The right arm of a toy robot folds in to become a car door, and a spring must draw it shut and take up the play of its pins. It sits round an upright 1.5 mm steel pin, in a space 3.0 mm high between the arm's bar below and a fixed post above. The bar points outward when open and swings 77° rearward to shut. It carries a peg 1.4 mm thick and 2 mm high, 4.2 mm from the pin's axis. The frame has a fixed peg of about 1.4 mm, 0.9 mm inboard and 4.4 mm forward of that axis, which stands past the top of the space. The shut door needs at least 1 N mm; the open arm should not resist with more than 4. The toy is used indoors. Production is 100,000 a year.

The torque must stay between 1 and 4 N mm over 77°, so the spring has to be soft and already wound when the door is shut. It is coiled from 0.3 mm spring steel wire.

About 6.4 turns with a mean diameter of 2.3 mm, plus the legs, give roughly 1.7 N mm per radian. With 45° of wind left at the shut end, it holds the door with 1.3 N mm. Open, at 122°, it reaches 3.5 N mm. The wire then bends with 3.5 / 0.00265 = 1,320 MPa, which hard-drawn spring wire of this size can bear.

Wound to the open position, the coil is still 2.0 mm inside, so it doesn't bind on the pin. The model shows it in this state. It must be coiled with 122° less, which is 6.03 turns with a mean diameter of 2.43 mm; coiled as drawn, it would have no torque at the open end. At a pitch of 0.4 mm it stands 2.85 mm high and fits the space.

The lower leg, 4.8 mm, lies against the bar's peg, and the upper one, 5 mm, against the frame's. The coil is left-handed, so that opening this arm winds it tighter.

The model, in CadQuery:

```python
"""Right door spring, drawn as it stands with the arm open, wound 122 degrees from its free shape."""

import math
import cadquery as cq


def polar(centre, radius, angle):
    return (centre[0] + radius * math.cos(math.radians(angle)), centre[1] + radius * math.sin(math.radians(angle)))


BAR_OPEN = 88
SPRING_WIRE, SPRING_PITCH = 0.3, 0.4
DOOR_COIL_R = 1.15
DOOR_LEGS = (4.8, 5)
PIP_D, PIP_R, ANCHOR_ANGLE = 1.4, 4.2, 285
DOOR_LEG_ANGLE = 90 - BAR_OPEN - math.degrees(math.asin((DOOR_COIL_R + (PIP_D + SPRING_WIRE) / 2) / PIP_R))
DOOR_WIND = round(6 * 360 + ANCHOR_ANGLE - DOOR_LEG_ANGLE - 180, 1)


def torsion_spring(radius, wind, legs):
    """Right-handed about z, with a straight leg at each end."""
    height = SPRING_PITCH * wind / 360
    path = cq.Wire.makeHelix(SPRING_PITCH, height, radius)
    start = cq.Workplane("XZ", origin=(radius, 0, 0))
    end = cq.Workplane(
        cq.Plane(
            origin=(*polar((0, 0), radius, wind), height),
            xDir=(0, 0, 1),
            normal=(*polar((0, 0), 1, wind + 90), 0),
        )
    )
    first_leg = start.circle(SPRING_WIRE / 2).extrude(legs[0])
    coil = start.circle(SPRING_WIRE / 2).sweep(path, isFrenet=True, combine=False)
    second_leg = end.circle(SPRING_WIRE / 2).extrude(legs[1])
    return first_leg.union(coil).union(second_leg)


def make_left_door_spring():
    """The first leg lies against the lower bar's pip, the second against a peg of the chest frame."""
    return torsion_spring(DOOR_COIL_R, DOOR_WIND, DOOR_LEGS)


result = make_left_door_spring().mirror("YZ")
```
